The hub joins a soft tyre to the axle of a small toy car, and its outer face is on show. Distances run along the axle from the car's middle. The axle's knurled end is 1.8 mm across from 24.3 to 32.2 mm, and a fixed bearing collar, 7 mm across, ends at 23.8 mm. The axle floats 0.2 mm each way. The tyre is a stretchy 2 mm skin with a 16 mm inner radius at the rim, domed outward to a 13.6 mm hole near 31 mm. Its lip hooks behind the rim at 22.8 mm, and four blocks on the lip, 3 mm wide and 1.2 mm high, must be driven. Torque reaches 8.9 mN m at stall. Make 400,000 a year.

The tyre fixes the outside, so the work lies in carrying torque from a thin axle to a wide rim. ABS suits the visible face and a press fit, and is injection moulded.

The hub is a hollow dome with a 1.2 mm wall, open toward the car so that the bearing collar can reach in. A boss 4.2 mm across runs down its middle to 24.4 mm. That stays 0.6 mm off the collar, or 0.4 mm with the axle's float taken up.

The bore is 1.78 mm, 0.02 under the axle, and the knurl bites further. At stall it holds 8.9 / 0.9 = 10 N round the axle, spread over almost 8 mm of length. The bore is blind, so 1.3 mm of plastic covers the axle's end.

Five ribs, 0.6 mm thick, tie boss to dome. Four notches in the rim take the tyre's blocks.

The ribs are this thin to keep sink marks off the face that is on show. Ribs of 1.1 mm would widen to 1.2 mm at their roots, as thick as the wall they meet, where about 60% is the limit; these reach 0.7 mm, or 58%. At stall each takes only 8.9 / 2.1 / 5 = 0.8 N at the boss. The boss's own wall is 1.3 mm at its root and stays so, as a 0.7 mm one could split when the knurl is pressed in. To hide the faint ring it leaves, the mould gives the flat outer face a fine, spark-eroded texture. That face is square to the mould's pull, so the texture needs no draft.

The part in FreeCAD (millimetres):

```python
"""Hub."""

import math
import FreeCAD as App
import Part
from FreeCAD import Vector

least_draft = 0.6
thin = 0.6                      # the ribs, at their free edge; their roots stay within 60% of hub_t, against sink marks
pin_press = 0.02
tyre_r, tyre_in, tyre_crown = 18, 20.8, 25.2
tyre_section = [(15.2, tyre_in), (17.1, 22.4), (tyre_r, tyre_crown), (17.1, 28.3), (14.6, 30.9), (11, 32.4), (7, 33.3)]    # radius, outward
tyre_t = 2
tyre_lip_t = 2
hub_face_d, hub_face = 13.6, 33.5       # the flat face has a fine texture, which isn't drawn
hub_t, hub_boss_end, hub_ribs, tyre_keys = 1.2, 24.4, 5, 4
axle_tip_d = 1.8
axle_end = 32.2
bearing_d = 4.2
ORIGIN = Vector(0, 0, 0)
Z = Vector(0, 0, 1)


def rod(root, tip, d, taper=0):
    """A boss, pin or hole from root to tip; it is d across at the tip and widens toward the root."""
    way = Vector(*tip) - Vector(*root)
    if taper:
        return Part.makeCone(d / 2 + way.Length * math.tan(math.radians(taper)), d / 2, way.Length, Vector(*root), way)
    return Part.makeCylinder(d / 2, way.Length, Vector(*root), way)


def post(x, y, root, tip, d, taper=least_draft):
    return rod((x, y, root), (x, y, tip), d, taper)


def bore(x, y, mouth, end, d, lead=0.25, taper=0):
    """A hole along z with a lead-in at its mouth."""
    hole = post(x, y, mouth, end, d, taper)
    return hole.fuse(post(x, y, mouth, mouth + math.copysign(lead, end - mouth), d, 45))


def dome(share, inset=0):
    """(radius, z) on the tyre's section, or that deep under it; share runs from 0 at the inner face to 1 at the hub."""
    section = Part.BSplineCurve()
    section.interpolate([Vector(r, z, 0) for r, z in tyre_section])
    u = section.parameterAtDistance(section.length() * share, section.FirstParameter)
    point, along = section.value(u), section.tangent(u)[0]
    return point.x - inset * along.y, point.y + inset * along.x


def hub_form(inset, rim):
    """The hub's dome and raised face, at that depth under the tyre's surface."""
    under = inset - tyre_t
    curve = [dome(k / 10, inset) for k in range(3, 10)]
    neck = (hub_face_d / 2 - under, dome(1, inset)[1] + under / 6)
    spline = Part.BSplineCurve()
    spline.interpolate([Vector(r, 0, z) for r, z in curve + [neck]])
    outline = [neck, (neck[0], hub_face - under), (0, hub_face - under), (0, rim), (tyre_r - inset, rim), curve[0]]
    lines = Part.makePolygon([Vector(r, 0, z) for r, z in outline])
    profile = Part.Face(Part.Wire([spline.toShape()] + lines.Edges))
    return profile.revolve(ORIGIN, Z, 360)


def tyre_key_blocks():
    corner = Vector(tyre_r - tyre_t - 0.4 - 1.8 / 2, -3 / 2, tyre_in + tyre_lip_t)
    block = Part.makeBox(1.8, 3, 1.2, corner)
    return [block.rotated(ORIGIN, Z, 45 + k * 360 / tyre_keys) for k in range(tyre_keys)]


def rib_outline(z, grow):
    """A rib's rectangle at height z, larger by grow on every side."""
    x, length, width = tyre_r / 2, (tyre_r - 3) / 2 + grow, thin / 2 + grow
    return Part.makePolygon([
        Vector(x - length, -width, z),
        Vector(x + length, -width, z),
        Vector(x + length, width, z),
        Vector(x - length, width, z),
        Vector(x - length, -width, z),
    ])


rim = tyre_in + tyre_lip_t
rib_edge, rib_h = tyre_crown + 2.5, hub_face - tyre_crown
rib = Part.makeLoft([
    rib_outline(rib_edge, 0),
    rib_outline(rib_edge + rib_h, rib_h * math.tan(math.radians(least_draft))),
], True, True)
ribs = post(0, 0, hub_face, hub_boss_end, bearing_d)
ribs = ribs.fuse([rib.rotated(ORIGIN, Z, k * 360 / hub_ribs) for k in range(hub_ribs)])
ribs = ribs.common(hub_form(tyre_t + hub_t / 2, rim))

hub = hub_form(tyre_t, rim)
hub = hub.cut(hub_form(tyre_t + hub_t, rim))
hub = hub.cut(tyre_key_blocks())
hub = hub.fuse(ribs).removeSplitter()
hub = hub.cut(bore(0, 0, hub_boss_end, axle_end, axle_tip_d - pin_press, 0.3))

result = hub.removeSplitter()
Part.show(result)
```
